An idler gear in a wheel drive needs an axle that stands still.

Measure from the outer face of the 16 mm aluminium plate that holds it; the hole there is 10 mm H7, right through. A tyre passes 2 mm behind the plate, so nothing may project at the back. The gear has a sintered bronze bush, 10 mm in bore and 16 mm long, which starts 1 mm out from the face. The gear's middle is 9 mm out. A cover has a 10.2 mm blind hole in line, from 18 to 22 mm out.

At peak torque the gear pushes sideways with 2.0 kN. It turns at up to 270 rpm, in grease, in either direction. The axle must not work loose or turn in the plate. Needed: 800 a year.

One nominal diameter has to do two jobs: grip in the plate and run in the bush. I grind two sizes on one pin. The first 15 mm are 10.03 mm, a press fit in the H7 hole. The remaining 20 mm are 9.96 mm, which gives the bush 0.04 mm of play.

The pin is 35 mm long. Its back end stays 1 mm inside the plate, clear of the tyre. Its front end enters the cover's hole by 2 mm.

I don't count on the cover for support. As a cantilever the pin bends to 2,000 × 9 / 97 = 186 MPa, and the bush sees 2,000 / (10 × 16) = 12.5 MPa. Steel handles the first, but the surface needs to be hard to run on bronze. So it is turned from 16MnCr5, case-hardened and ground centreless. A 1 mm chamfer at each end starts the press and the gear.

The part in CadQuery (millimetres):

```python
"""Idler pin. Its back end is z = 0, 15 mm behind the plate's outer face, and z points out toward the cover."""

import cadquery as cq

SIDE_T = 16
IDLER_PIN = 10
IDLER_PIN_LENGTH = 35
JOURNAL_PLAY, SEAT_GRIP = 0.04, 0.03  # a ground pin is so much smaller than its bush, and larger than the H7 hole that it is pressed into

IDLER_SEATS = [(IDLER_PIN + SEAT_GRIP, 0, SIDE_T - 1), (IDLER_PIN - JOURNAL_PLAY, SIDE_T - 1, IDLER_PIN_LENGTH)]


def make_idler_pin():
    (seat_d, start, seat_end), (journal_d, _, end) = IDLER_SEATS
    return (
        cq.Workplane("XY", origin=(0, 0, start))
        .circle(seat_d / 2)
        .extrude(seat_end - start)
        .faces("<Z")
        .edges()
        .chamfer(1)
        .union(
            cq.Workplane("XY", origin=(0, 0, seat_end))
            .circle(journal_d / 2)
            .extrude(end - seat_end)
            .faces(">Z")
            .edges()
            .chamfer(1)
        )
    )


result = make_idler_pin()
```
